- Hinged lid that holds a blow-moulded duct down while a cutter works through it.
- Datum: the duct's highest roof, on its centreline; s runs along it.
- Duct: 190 mm wide, with shoulders of 38 mm radius. The roof is level from s = 250 to 560 and falls 15 mm towards s = 100 and 720. Beads stand up at s = 74 to 86 and 726 to 738. Sizes vary by 1%.
- Opening to cut: 100 by 70 mm at s = 405, with an 8 mm cutter.
- Two hinge arms rest on the lid 20 mm above the datum, each with M6 screws 9 and 35 mm left of centre, at s = 275 and 535.
- M8 thumb screws press on the duct at s = 305 and 505, 32 mm right.
- A clamp pushes down with 900 N at s = 300, 135 mm right, 24 mm below the datum.
- 50 a year.

The lid has to follow a roof that rises and falls, with rounded shoulders. Pressed sheet would need tools that 50 a year can't pay for, so I sand-cast it in A356.

It runs from s = 100 to 720, between the beads. The hinge arms fix its top at 20 mm, which I split into 10 mm of air over the duct and 10 mm of wall. The air takes up the duct's scatter, and the wall gives the M6 and M8 threads 10 mm. The rim ends 34 mm below the datum, where the shoulders are still just closing in, so the pattern draws. The ends lean in by about 2°.

The window is 120 by 90 mm, 10 mm larger than the opening all round, with 24 mm corners and 3° of draft.

For the clamp an ear 44 mm long and 10 mm thick stands out at the rim. At its root 900 N with a 20 mm lever gives 25 MPa.

After casting only the threads are drilled and tapped, and the lid is painted dark.

CAD program (build123d, mm):

```python
"""Far cover."""

import math
from collections import namedtuple
from build123d import *

LEAD = 0.5  # lead-in chamfer
PITCH = {3: 0.5, 4: 0.7, 5: 0.8, 6: 1, 8: 1.25, 10: 1.5, 12: 1.75, 16: 2, 20: 2.5, 22: 1, 25: 1.5}
CLEAR = {3: 3.4, 4: 4.5, 5: 5.5, 6: 6.6, 8: 9, 10: 11, 12: 13.5, 16: 17.5, 20: 22}


def point(side, level, spot=(0, 0)):
    """The point at level along the side's axis; spot holds its other two coordinates, in order."""
    xyz = list(spot)
    xyz.insert("XYZ".index(side[1]), level)
    return Vector(*xyz)


def sense(side):
    return 1 if side[0] == "+" else -1


def polar(radius, angle, centre=(0, 0)):
    return centre[0] + radius * math.cos(math.radians(angle)), centre[1] + radius * math.sin(math.radians(angle))


def at(side, level, spot=(0, 0), turn=0):
    """A place on a face that looks toward side: z points out of the face."""
    return Plane(point(side, level, spot), point(side, 0, polar(1, turn)), point(side, sense(side))).location


def grid(wide, high, centre=(0, 0)):
    return [(centre[0] + i * wide / 2, centre[1] + j * high / 2) for i, j in ((-1, -1), (1, -1), (1, 1), (-1, 1))]


def shifted(spots, by):
    return [(x + by[0], y + by[1]) for x, y in spots]


Cut = namedtuple("Cut", "kind side level spots d depth through", defaults=(False,))


def machine(*cuts):
    """Takes the features out of the part that is being built."""
    for cut in cuts:
        if cut.kind == "flat":
            add(prism(cut.side, cut.spots, cut.level, cut.level + sense(cut.side) * cut.depth, cut.d), mode=Mode.SUBTRACT)
            continue
        r, deep = cut.d / 2, -cut.depth
        if cut.kind == "face":
            outline = [(0, 0), (r, 0), (r, cut.depth), (0, cut.depth)]
        elif cut.kind == "seat":
            outline = [(0, 0), (r + LEAD, 0), (r, -LEAD), (r, deep), (0, deep)]
        elif cut.kind == "sink":
            outline = [(0, 0), (r, 0), (0, -r)]
        elif cut.kind == "bore" or cut.through:
            outline = [(0, 0), (r, 0), (r, deep), (0, deep)]
        else:
            core, end = drilled(cut)
            outline = [(0, 0), (r, 0), (r, deep), *([(core / 2, deep), (core / 2, -end)] if core < cut.d else []), (0, -end - 0.3 * core)]
        with Locations(*[at(cut.side, cut.level, spot) for spot in cut.spots]):
            add(spun(outline), mode=Mode.SUBTRACT)


def drilled(cut):
    """Size and full depth of the drill that a blind hole starts with."""
    if cut.kind == "tap":
        return round(cut.d - PITCH[cut.d] + 0.001, 1), cut.depth + 2.5 * PITCH[cut.d]
    return (cut.d - (0.2 if cut.d <= 13 else 0.5), cut.depth + 1) if cut.kind == "ream" else (cut.d, cut.depth)


def spun(outline, side="+Z", spot=(0, 0)):
    """An outline of (radius, level) revolved about an axis."""
    with BuildPart() as solid:
        with BuildSketch(Plane(point(side, 0, spot), point(side, 0, (1, 0)), point(side, 0, (1, 0)).cross(point(side, 1)))):
            Polygon(*outline, align=None)
        revolve(axis=Axis(point(side, 0, spot), point(side, 1)))
    return solid.part


def outline_face(side, outline, level, radius=0):
    """A corner with a third number has that radius in place of the common one."""
    corners = [point(side, level, spot[:2]) for spot in outline]
    face = Face(Wire.make_polygon(corners))
    if face.normal_at().dot(point(side, sense(side))) < 0:
        face = Face(Wire.make_polygon(corners[::-1]))
    radii = [spot[2] if len(spot) > 2 else radius for spot in outline]
    for r in sorted(set(radii) - {0}):
        face = face.fillet_2d(r, [v for v in face.vertices() if any(r == size and (Vector(v) - corner).length < 0.001 for size, corner in zip(radii, corners))])
    return face


def prism(side, outline, start, end, radius=0, taper=0, edge=0):
    """An outline with rounded corners, extruded from level start to level end, where its edge may be rounded."""
    way = ("+" if end > start else "-") + side[1]
    with BuildPart() as solid:
        extrude(outline_face(way, outline, start, radius), abs(end - start), taper=taper)
        if edge:
            fillet(solid.faces().sort_by(Axis((0, 0, 0), point(way, sense(way))))[-1].edges(), edge)
    return solid.part


def oblong(x0, x1, y0, y1):
    return [(x0, y0), (x1, y0), (x1, y1), (x0, y1)]


HANDLE_SPAN = 110
Run = namedtuple("Run", "start way before radius turn after")
RUNS = {"near": Run((245, -1501), 90, 200, 560, 45, 0), "middle": Run((595, -1587), 90, 460, 290, -66, 1130), "far": Run((565, 110), -90, 250, 170, 105, 740)}
STRAIGHT = Run((0, 0), 0, 2000, 1, 0, 0)
Bore = namedtuple("Bore", "wide low top")
BORES = {"near": Bore(180, 100, 290), "middle": Bore(200, 180, 290), "far": Bore(190, 205, 330)}
GATE_THICK = 20
DUCT_R = 38
DUCT_ROOM = 14


def bend_end(run):
    return run.before + math.radians(abs(run.turn)) * run.radius


def on_run(run, s, aside=0):
    """The place s from the mouth and aside to the left; x looks along the duct."""
    r, bent_by = math.copysign(run.radius, run.turn), min(max(s, run.before), bend_end(run)) - run.before
    return Pos(*run.start) * Rot(0, 0, run.way) * Pos(min(s, run.before), r) * Rot(0, 0, math.degrees(bent_by / r)) * Pos(max(s - bend_end(run), 0), aside - r)


def spot_on(run, s, aside=0):
    return tuple(on_run(run, s, aside).position)[:2]


def own_run(duct, second=False):
    """The duct's middle line as seen from where its first or second straight begins."""
    return STRAIGHT if second else RUNS[duct]._replace(start=(0, 0), way=0)


def swept(run, stops, profile):
    """A solid along the run through stops of (s, size). profile gives the face across the run for a size, which changes gently, and only on the straights."""
    ends = [s for s in (run.before, bend_end(run)) if stops[0][0] < s - 0.01 and s + 0.01 < stops[-1][0]]
    stops, lengths = sorted([*stops, *[(s, max(stop for stop in stops if stop[0] < s)[1]) for s in ends]]), []
    for (s0, a), (s1, b) in zip(stops, stops[1:]):
        face = on_run(run, s0) * profile(a)
        if run.before < (s0 + s1) / 2 < bend_end(run):
            centre = on_run(run, s0, math.copysign(run.radius, run.turn)).position
            lengths.append(Solid.revolve(face, math.degrees((s1 - s0) / run.radius), Axis(centre, (0, 0, run.turn))))
        elif a == b:
            lengths.append(Solid.extrude(face, on_run(run, s1).position - on_run(run, s0).position))
        else:
            lengths.append(Solid.make_loft([(on_run(run, s0 + f * (s1 - s0)) * profile(a + f * f * (3 - 2 * f) * (b - a))).outer_wire() for f in (0, 1 / 3, 2 / 3, 1)]))
    return lengths[0].fuse(*lengths[1:]) if lengths[1:] else lengths[0]


def in_cell(place, spots):
    """Where spots of a level place lie in the coordinates in which the place is given."""
    return [tuple((place * Pos(*spot)).position)[:2] for spot in spots]


PIVOT_Z = 20
COVER_GAP = 10
COVER_WALL = 10
COVER_RIM = -34
COVER_DRAFT = 3
CROWN = COVER_GAP + COVER_WALL
Arm = namedtuple("Arm", "name out under")
SHORT_ARM, LONG_ARM = Arm("Short cover arm", 135, 20), Arm("Long cover arm", 155, 50)
ARM_SCREWS = (120, 146)
HUMP = 15  # the far duct's roof rises by this at its mouth and midway along its second straight
FAR_MOUTH_ROOF, FAR_DOME_ROOF = [(5, 0), (150, 0), (240, -HUMP)], [(100, -HUMP), (250, 0), (560, 0), (720, -HUMP)]
Cover = namedtuple("Cover", "duct second stops arm hinge span windows screws ears handles", defaults=((), ()))
COVERS = {
    "near": Cover("near", False, [(85, 0), (630, 0)], SHORT_ARM, (250, -SHORT_ARM.out, 0), 80, [(250, 100, 84), (450, 100, 84)], [(110, -40), (110, 40), (570, 0)]),
    "middle": Cover("middle", False, [(5, 0), (585, 0)], LONG_ARM, (235, -LONG_ARM.out, 0), 135, [(175, 90, 96), (450, 100, 96)], [(45, -45), (45, 45), (342, 35), (545, 0)]),
    "long": Cover("middle", True, [(110, 0), (1120, 0)], LONG_ARM, (620, LONG_ARM.out, 180), 300, [(485, 140, 100), (755, 140, 100)], [(355, -35), (620, 0), (885, -35)], [(320, -1), (920, -1)], [215, 1035]),
    "far": Cover("far", True, FAR_DOME_ROOF, LONG_ARM, (405, LONG_ARM.out, 180), 130, [(405, 120, 90)], [(305, -32), (505, -32)], [(300, -1)]),
    "end": Cover("far", False, FAR_MOUTH_ROOF, LONG_ARM, (-30, 0, -90), 36, [], [(100, 0)], [(120, 1)]),
}
EAR, EAR_THICK = (44, 146), 10  # its length, and how far out it ends
GRIP_AT = (295, 10)
GRIP_FEET = 70
BOLT_OUT = 28
TONGUE_TIPS, TONGUE_SPOTS = {"near": 0, "middle": -DUCT_ROOM - GATE_THICK / 2 - BOLT_OUT - 15}, [(105, 0), (135, 0)]


def cover_run(which):
    return own_run(COVERS[which].duct, COVERS[which].second)


def hinge_seat(which):
    """In the cover's coordinates: on the ledge under the middle of its hinge; y looks at the duct."""
    x, y, way = COVERS[which].hinge
    return Pos(x, y, -COVERS[which].arm.under - PIVOT_Z) * Rot(0, 0, way)


def handle_spots(place, way, span):
    return [polar(span / 2, way + turn, place) for turn in (0, 180)]


def window(which, k):
    s, long, wide = COVERS[which].windows[k]
    return in_cell(on_run(cover_run(which), s), grid(long, wide))


def cover_holes(which):
    """Taps for arms and tongue, taps for the clamp screws, and the sunk holes of the handles' screws."""
    cover = COVERS[which]
    taps = in_cell(hinge_seat(which), [(way * cover.span, y) for way in (-1, 1) for y in ARM_SCREWS]) + (shifted(TONGUE_SPOTS, (TONGUE_TIPS[which], 0)) if which in TONGUE_TIPS else [])
    sunk = [spot for s in cover.handles for spot in handle_spots((s, 0), 0, HANDLE_SPAN)] + handle_spots(GRIP_AT, 90, GRIP_FEET) * (which == "middle")
    through = lambda kind, spots, d: Cut(kind, "+Z", CROWN, spots, d, COVER_WALL, True)
    return [through("tap", taps, 6), through("tap", [spot_on(cover_run(which), *spot) for spot in cover.screws], 8), *[through("drill", sunk, CLEAR[6]), Cut("sink", "-Z", COVER_GAP, sunk, 13.5, 0)] * bool(sunk)]


def arch(wide, roof, *offsets):
    """The face across a cover, down to its rim: within the line that stands one offset off the duct, or between two such lines."""
    flat, centre, edges, feet = wide / 2 - DUCT_R, roof - DUCT_R, [], []
    for r in (DUCT_R + offset for offset in offsets):
        start = math.degrees(math.asin((COVER_RIM - centre) / r))
        left = [Vector(0, *polar(r, angle, (flat, centre))) for angle in (start, (start + 90) / 2, 90)]
        right = [Vector(0, -p.Y, p.Z) for p in left[::-1]]
        edges += [Edge.make_three_point_arc(*left), Edge.make_line(left[-1], right[0]), Edge.make_three_point_arc(*right)]
        feet.append((left[0], right[-1]))
    return Face(Wire(edges + [Edge.make_line(*pair) for pair in (zip(*feet) if feet[1:] else feet)]))


def cover_vault(which, *offsets):
    """The arch along the cover's length; its ends lean in."""
    cover, run = COVERS[which], cover_run(which)
    with BuildPart() as vault:
        add(swept(run, cover.stops, lambda roof: arch(BORES[cover.duct].wide, roof, *offsets)))
        for s, way in ((cover.stops[0][0], -1), (cover.stops[-1][0], 1)):
            add(on_run(run, s) * prism("+Y", [(way * x, z) for x, z in ((-0.2, COVER_RIM - 1), (5, COVER_RIM - 1), (5, CROWN + 1), (-2, CROWN + 1))], -140, 140), mode=Mode.SUBTRACT)
    return vault.part


def cover_casting(which, solid=False):
    """solid: with its hollow filled, as the pattern has it."""
    cover = COVERS[which]
    with BuildPart() as casting:
        add(cover_vault(which, CROWN) if solid else cover_vault(which, CROWN, COVER_GAP))
        for s, side in cover.ears:
            add(prism("+Z", oblong(s - EAR[0] / 2, s + EAR[0] / 2, *sorted((side * (BORES[cover.duct].wide / 2 + COVER_GAP + 1), side * EAR[1]))), COVER_RIM, COVER_RIM + EAR_THICK, 5, COVER_DRAFT))
        for k in range(len(cover.windows)):
            add(prism("+Z", window(which, k), CROWN + 1, COVER_GAP, 24, COVER_DRAFT), mode=Mode.SUBTRACT)
    return casting.part


which = "far"

with BuildPart() as cover:
    add(cover_casting(which))
    machine(*cover_holes(which))

result = cover.part
```
